Dripping water must not get into a bench pump through the gap round the bracket that carries its pump head. The bracket's block, 78.5 x 57.5 mm with 4 mm corner radii, passes through the middle of a square-cornered case opening of 80.5 x 59.5 mm, and behind the case wall the bracket has a flange of 90.5 x 69.5 mm with 10 mm corner radii, whose face ends up 2 mm from the wall's inner face. The case wall goes on afterwards, from the front, where nobody can reach the seal any more; it will meet water and 70% ethanol at 0 to 40 °C, and 3,000 pumps are built a year.

The 2 mm gap will vary with the case and the bracket, so the seal has to be soft and thicker than the gap. A 3 mm foam is squeezed by a third; a 2 mm sheet would only just touch. Closed cells keep the foam from soaking up water or ethanol.

The ring is die cut from sheet, since it is flat and of one thickness. Its hole follows the bracket's block, which places it, and its outer edge follows the flange, so it is 6 mm wide all round. The case opening is 1 mm larger than the block on each side, which leaves 5 mm of foam bearing on the wall along the sides and 2.9 mm at the opening's square corners.

Adhesive on the back holds the ring on the flange while the case is pushed on.

CAD program (build123d, mm):

```python
"""Gasket. Self-adhesive closed-cell foam that shuts the gap round the bracket from inside.

The origin is on the pump head's axis, 7.3 below the middle of the bracket's block. The adhesive side is z = 0, and z points to the case wall.
"""

from build123d import *

BRACKET_W = 78.5
BRACKET_H = 57.5
BRACKET_V = 7.3
GASKET_W = 6
GASKET_T = 3


def bracket_outline(grow=0):
    with BuildSketch() as plate:
        with Locations((0, BRACKET_V)):
            RectangleRounded(BRACKET_W + 2 * grow, BRACKET_H + 2 * grow, 4 + grow)
    return plate.face()


face = bracket_outline(GASKET_W) - bracket_outline()
with BuildPart() as gasket:
    extrude(face, GASKET_T)

result = gasket.part
```
